Between a robot's tool face and a pair of jaws, this body encloses a 36 mm servo that ends 18 mm above the tool face, with plugs 5 mm high under it; 1,000 are needed a year. The tool face is the datum, with a 31.5 mm recess 5 mm deep, four M6 threads on a 50 mm circle at 45° and a 6 mm dowel at 25 mm radius standing out 4 mm; at 58 mm the jaw guide lands, 80 x 56 mm, with a pilot of 49.8 x 46.8 mm, 4 mm deep with 8.4 mm corners, and two M4 screws 29.5 mm either side of the centre. A sensor 20 mm wide sits on one side face, centred 12 mm off the middle and 33 mm up, with a 12 mm spigot and two M3 screws (one 10 mm above its centre and 5 mm further off the middle, one 10 mm below and 5 mm nearer), a lead with a 12 mm grommet enters beside it, and the body must stay tight to broth while 10 N hangs 152 mm from the datum.

The body is a deep box with a closed floor. I mill it from a 6061-T6 block, then tumble and paint it; at this volume a casting die would save little on so small a piece. The tool face, pilot, slot, well, sensor's port, O-ring seats and threads are masked, since a coat of paint is thicker than the pilot's play of 0.02 mm a side.

It is 66 x 52 x 58 mm. The well is 50 x 47 mm with 8.5 mm corners, which just clear the M6 heads on the 7 mm floor. The long sides keep 2.5 mm of wall, but only 1.4 beside the O-ring's step at the mouth; the ends keep 8, and 6.9 beside the step, for the guide's and the sensor's threads. Three outer corners are rounded to 16 mm. The fourth has only 3, because the sensor's back needs a flat to seal on.

A 3 mm pilot alone centres the body. The dowel runs in a radial slot, so it only sets the angle. Steps at the well's mouth and round the sensor's port seat O-rings.

The part in build123d (millimetres):

```python
"""Gripper body."""

from collections import namedtuple
from functools import cache
from build123d import *

PITCH = {2: 0.4, 2.5: 0.45, 3: 0.5, 4: 0.7, 6: 1, 8: 0.5, 16: 1}  # M8 and M16 are fine threads
CLEAR = {2: 2.4, 2.5: 2.9, 3: 3.4, 4: 4.5, 6: 6.6}
SUNK_HEAD, SUNK_BELOW = 2.24, 0.25  # ISO 10642: head across, in diameters; its top under the surface
PILOT_PLAY = 0.04
LEAD_IN = 0.5
SEAL_SQUEEZE = 0.25
CORD = 1.5
ISO_PCD = 50
ISO_RECESS_D = 31.5
ISO_DOWEL_D = 6
BODY_W, BODY_H, BODY_L, BODY_R, SENSOR_CORNER_R, BODY_PILOT = 66, 52, 58, 16, 3, 3
DOWEL_SLOT_L, DOWEL_SLOT_DEPTH = 7, 4.5
WELL_W = 50
WELL_H = 47
WELL_R = 8.5
BODY_FLOOR = 7
WELL_GLAND, WELL_GLAND_L, PORT_D, PORT_GLAND_D = 1.1, 2, 12, 16.2  # the O-rings' seats, and the holes that the leads' plugs pass
GUIDE_SCREW_X = 29.5
SENSOR_Y = -12
SENSOR_Z = 33
SENSOR_SCREW = (-5, 10)
GROMMET_Z = 38
DOWN = (Align.CENTER, Align.CENTER, Align.MAX)


def section(points, plane=Plane.XZ):
    """A half section from corners (radius, z); a third number is a chamfer, or a radius if negative."""
    with BuildSketch(plane) as sketch:
        Polygon(*[p[:2] for p in points], align=None)
        for r, z, size in (p for p in points if len(p) == 3):
            corner = sketch.vertices().sort_by_distance((r, z, 0))[0]
            chamfer(corner, size) if size > 0 else fillet(corner, -size)
    return sketch.sketch


def on_circle(pcd, count, z, start=0, down=False):
    """Places on a bolt circle, their z out of the face."""
    return [Rot(0, 0, start + 360 * k / count) * Pos(pcd / 2, 0, z) * Rot(180 * down, 0, 0) for k in range(count)]


Holes = namedtuple("Holes", "places d depth kind sink", defaults=("drilled", 0))


def clearance(places, m, depth, sunk=False):
    return Holes(places, CLEAR[m], depth, "drilled", round(SUNK_HEAD * m + 2 * SUNK_BELOW, 1) * sunk)


def tapped(places, m, depth, blind=False):
    return Holes(places, m, depth, "blind thread" if blind else "thread")


def cut(*all_holes):
    """Cuts sets of holes into the part that is being built. Under a blind thread or reamed seat the drill goes on."""
    for holes in all_holes:
        r, above = holes.d / 2, 0.2
        mouth = [(holes.sink / 2 + above, above), (r, r - holes.sink / 2)] if holes.sink else [(r, above)]
        bottom = [(r, -holes.depth)]
        tip = 0
        if "blind" in holes.kind:
            core, on = (r - PITCH[holes.d] / 2, 3 * PITCH[holes.d]) if "thread" in holes.kind else (r - 0.1, 0.5)
            bottom, tip = bottom + [(core, -holes.depth), (core, -holes.depth - on)], 0.6 * core
        tool = Solid.revolve(section([(0, above), *mouth, *bottom, (0, bottom[-1][1] - tip)], Plane.XZ.rotated((0, 0, 40))).face(), 360, Axis.Z)
        with Locations(*holes.places):
            add(tool, mode=Mode.SUBTRACT)


def iso_places(z):
    return on_circle(ISO_PCD, 4, z, 45)


def guide_screw_places(z):
    return [Pos(side * GUIDE_SCREW_X, 0, z) for side in (-1, 1)]


def sensor_places(x):
    return [Pos(x, SENSOR_Y + side * SENSOR_SCREW[0], SENSOR_Z + side * SENSOR_SCREW[1]) * Rot(0, 90, 0) for side in (-1, 1)]


GROMMET = Pos(0, -BODY_H / 2, GROMMET_Z) * Rot(90, 0, 0)
SENSOR_PORT = Pos(BODY_W / 2, SENSOR_Y, SENSOR_Z) * Rot(0, 90, 0)
BODY_SIDE = (BODY_W - WELL_W) / 2


def port_gland(port):
    """The seat of the O-ring round the sensor's spigot."""
    return Holes([port], PORT_GLAND_D, (1 - SEAL_SQUEEZE) * CORD, "counterbore")


def body_outline():
    """The corner under the sensor is filled out, so that all of its back lies on a flat."""
    with BuildSketch() as sketch:
        Rectangle(BODY_W, BODY_H)
        fillet([v for v in sketch.vertices() if v.X < 0 or v.Y > 0], BODY_R)
        fillet(sketch.vertices().sort_by_distance((BODY_W / 2, -BODY_H / 2, 0))[0], SENSOR_CORNER_R)
    return sketch.sketch


def well_outline(wider=0, z=0):
    with BuildSketch(Plane.XY.offset(z)) as sketch:
        RectangleRounded(WELL_W + 2 * wider, WELL_H + 2 * wider, WELL_R + wider)
    return sketch.sketch


def dowel_slot():
    """It runs toward the pilot, so the tool flange's dowel only clocks the gripper, and the pilot alone centres it."""
    with BuildSketch() as sketch:
        with Locations((ISO_PCD / 2, 0)):
            SlotOverall(DOWEL_SLOT_L, ISO_DOWEL_D + PILOT_PLAY)
    return sketch.sketch


def gripper_body_holes():
    return [clearance(iso_places(BODY_FLOOR), 6, BODY_FLOOR), tapped(guide_screw_places(BODY_L), 4, 8, blind=True), tapped(sensor_places(BODY_W / 2), 3, BODY_SIDE + 1),
            Holes([SENSOR_PORT], PORT_D, BODY_SIDE + 1), Holes([GROMMET], PORT_D, (BODY_H - WELL_H) / 2, "drilled", PORT_D + 0.6)]


@cache
def make_gripper_body():
    """The well is shut by O-rings at the guide and the sensor, by the lead's grommet, by flange sealant under the screw heads on its floor,
    and by locking compound in the sensor's threads, which run through into it. The jaw guide seals its own holes for the servo."""
    with BuildPart() as body:
        extrude(body_outline(), BODY_L)
        Cylinder((ISO_RECESS_D - PILOT_PLAY) / 2, BODY_PILOT, align=DOWN)  # ISO 9409-1 pilot
        chamfer(body.edges().group_by(Axis.Z)[0], LEAD_IN)
        extrude(dowel_slot(), DOWEL_SLOT_DEPTH, mode=Mode.SUBTRACT)
        chamfer(body.edges(Select.LAST).group_by(Axis.Z)[0], 0.3)
        extrude(well_outline(0, BODY_FLOOR), BODY_L, mode=Mode.SUBTRACT)
        extrude(well_outline(WELL_GLAND, BODY_L), -WELL_GLAND_L, mode=Mode.SUBTRACT)
        chamfer(body.faces().sort_by(Axis.Z)[-1].inner_wires()[0].edges(), 0.3)
        cut(*gripper_body_holes(), port_gland(SENSOR_PORT))
    return body.part


result = make_gripper_body()
```
